The tail boom of a spraying helicopter needs a smooth cover against spray and dirt, split along the centre plane, and this is its left half; 60 a year. With x aft of the mast and heights from the boom's axis, the cover runs from the frame plates, which end at x 112, to x 1021, over a 25 mm boom, supports glued inside at x 124, 372, 700 and 950, a pushrod that lies 53 mm low in front and 23 mm low behind, and a tail case 32 mm wide and 30 high from x 995. A hot exhaust comes within 42 mm of the centre plane from x 200 to 346, where a reflective mat will be added; a level 4 mm stay runs outward and aft, at 46° to the centre plane, from x 372, 14 mm left and 13 up, and a 3 mm lead leaves the top at x 235, 9 mm left. Glass-epoxy strips 20 mm wide are glued inside, behind the seams with the right half. Two fins, of 0.016 m² together, are glued on outside between x 911 and 1015, and the bracket of a 48 g antenna at x 317.

This is a long, light shell with little load: a side gust of 20 m/s on the fins brings about 1.2 × 245 Pa × 0.016 m² = 5 N, close to the support at x 950, and on the cover's own side 1.2 × 245 Pa × 0.075 m² = 22 N, spread over the four supports. 60 a year justify only a simple mould. I form it from ASA sheet, which stands sunlight, and trim it on a router. The wall is 1.2 mm.

The deep front covers the low pushrod; towards the tail the shell can shrink. The half is about 42 mm wide and 105 deep in front, and 22 by 57 at the rear. At x 1021 it clears the tail case's upper edge by 1.2 mm; a rear 1 mm narrower and 1 mm lower would clear it by only 0.2 mm, less than a formed sheet varies. I ask the designers of the right half, the support at x 950 and the fins' feet to follow this shell: they grow with it by up to 1 mm in half width and height at the rear end, and by 0.7 mm at x 950. It stays inside the exhaust's 42 mm line.

Top and bottom close in by 4° going outward from the centre plane, so the shell leaves its mould. The edge stops 0.09 mm short of that plane, half a glue line. It starts at x 114, 2 mm behind the frames. A 5 mm hole lets the stay out at its own angle, and a 6 mm hole in the top passes the lead.

The model, in CadQuery:

```python
"""Left fairing. x runs aft from the mast, left is toward -y, and the boom's axis lies at z = 553."""

import math
import cadquery as cq

X, Z = cq.Vector(1, 0, 0), cq.Vector(0, 0, 1)
FORMER_XS = (124, 372, 700, 950)
SHELL_DRAFT = 4
GLUE_GAP = 0.18  # in the shells' seams, and under what is bonded to them
FAIRING_ENDS, FAIRING_WALL = (114, 1021), 1.2
FAIRING = [
    (100, 42, 481, 587, 545, 3, 3, 0), (300, 37, 486, 584, 547, 2.6, 2.8, 0), (500, 31, 492, 581, 549, 2.4, 2.7, 0),
    (750, 25, 506, 578, 551, 2.4, 2.7, 0), (1040, 21.5, 520, 576, 553, 2.6, 3, 0)]  # the last row keeps the shell 1.2 clear of the tail case's upper edge
PIPE_Y = -75
PIPE_KNEE = -55
PIPE_RISE = 10.5
BAND_AT = 495
STAY_Z = 566
STAY_D = 4


def sin(degrees):
    return math.sin(math.radians(degrees))


def cos(degrees):
    return math.cos(math.radians(degrees))


def tan(degrees):
    return math.tan(math.radians(degrees))


def row_at(rows, along):
    """The row at a share of the way from the first to the last, on curves that never overshoot the given rows."""
    steps = [math.hypot(b[0] - a[0], max(abs(v - u) for u, v in zip(a[1:4], b[1:4]))) for a, b in zip(rows, rows[1:])]
    rates = [[(v - u) / h for u, v in zip(a, b)] for a, b, h in zip(rows, rows[1:], steps)]
    slopes = [rates[0], *([2 * p * q / (p + q) if p * q > 0 else 0 for p, q in zip(a, b)] for a, b in zip(rates, rates[1:])), rates[-1]]
    s, k = along * sum(steps), 0
    while k < len(steps) - 1 and s > steps[k]:
        s, k = s - steps[k], k + 1
    t, h = s / steps[k], steps[k]
    return [(1 + 2 * t) * (1 - t) ** 2 * a + t * (1 - t) ** 2 * h * p + t * t * (3 - 2 * t) * b + t * t * (t - 1) * h * q for a, b, p, q in zip(rows[k], rows[k + 1], slopes[k], slopes[k + 1])]


def rib(row, count=20):
    """Evenly spaced points on the right half of a section, from the keel to the ridge."""
    x, half, low, high, waist, under, over, lean = row
    fine = []
    for k in range(601):
        t = 180 * (k / 600 - 0.5)
        n, reach = (over, high - waist) if t > 0 else (under, low - waist)
        rise = abs(sin(t)) ** (2 / n)
        y = half * max(cos(t), 0) ** (2 / n) * (1 - lean * rise ** 2 * (t > 0)) * (0 < k < 600)
        fine.append((y, waist + rise * (reach - math.copysign(y * tan(SHELL_DRAFT), reach))))
    run = [0]
    for a, b in zip(fine, fine[1:]):
        run.append(run[-1] + math.dist(a, b))
    fine = [cq.Vector(x, *p) for p in fine]
    points, i = [fine[0]], 0
    for k in range(1, count):
        s = run[-1] * k / count
        while run[i + 1] <= s:
            i += 1
        points.append(fine[i] + (fine[i + 1] - fine[i]) * ((s - run[i]) / (run[i + 1] - run[i])))
    return [*points, fine[-1]]


def hull(rows, count, inset=0.0, past=0.0):
    """The right half of a shell's body, so far inside its skin and reaching so far past the seam."""
    ribs, wires = [rib(row_at(rows, k / (count - 1))) for k in range(count)], []
    ends = [cq.Vector(0, 1, tan(SHELL_DRAFT)), cq.Vector(0, -1, tan(SHELL_DRAFT))]
    for k, points in enumerate(ribs):
        last = len(points) - 1
        moved = []
        for j, point in enumerate(points):
            if j in (0, last):
                inward = Z * (1 if j == 0 else -1)
            else:
                across = (points[j + 1] - points[j - 1]).normalized()
                inward = cq.Vector(0, -across.z, across.y)
            ahead = ribs[min(k + 1, count - 1)][j] - ribs[max(k - 1, 0)][j]
            moved.append(point + inward * (inset * math.hypot(1, ahead.dot(inward) / ahead.x)) + X * (inset * (k == 0)))
        step = (points[1] - points[0]).Length
        edges = [cq.Edge.makeSpline(moved, tangents=[way.normalized() * step for way in ends], parameters=list(range(last + 1)), scale=False)]
        keel, ridge = moved[0] - ends[0] * past, moved[-1] + ends[1] * past
        skirt = [(moved[-1], ridge), (ridge, keel), (keel, moved[0])] if past else [(ridge, keel)]
        wires.append(cq.Wire.assembleEdges(edges + [cq.Edge.makeLine(*pair) for pair in skirt]))
    return cq.Workplane(obj=cq.Solid.makeLoft(wires))


def fairing_body(inset=0.0, past=0.0):
    return hull(FAIRING, 12, inset, past)


STAY = (cq.Vector(FORMER_XS[1], -14, STAY_Z), cq.Vector(PIPE_KNEE + BAND_AT * cos(PIPE_RISE), PIPE_Y, STAY_Z))
STAY_WAY = (STAY[1] - STAY[0]).normalized()
LEAD_HOLE = (235, -9)

# What lies between the fairing's ends, clear of the seam
span = (
    cq.Workplane("XY")
    .box(FAIRING_ENDS[1] - FAIRING_ENDS[0], 60 - GLUE_GAP / 2, 130, centered=False)
    .translate((FAIRING_ENDS[0], GLUE_GAP / 2, 470))
)
stay_hole = cq.Workplane(cq.Plane(origin=STAY[0], normal=STAY_WAY)).circle((STAY_D + 1) / 2).extrude(40)
lead_hole = cq.Workplane("XY", origin=(*LEAD_HOLE, 595)).circle(6 / 2).extrude(-20)

fairing = (
    fairing_body()
    .cut(fairing_body(FAIRING_WALL, 2))
    .intersect(span)
    .mirror("XZ")
    .cut(stay_hole)
    .cut(lead_hole)
)

result = fairing
```
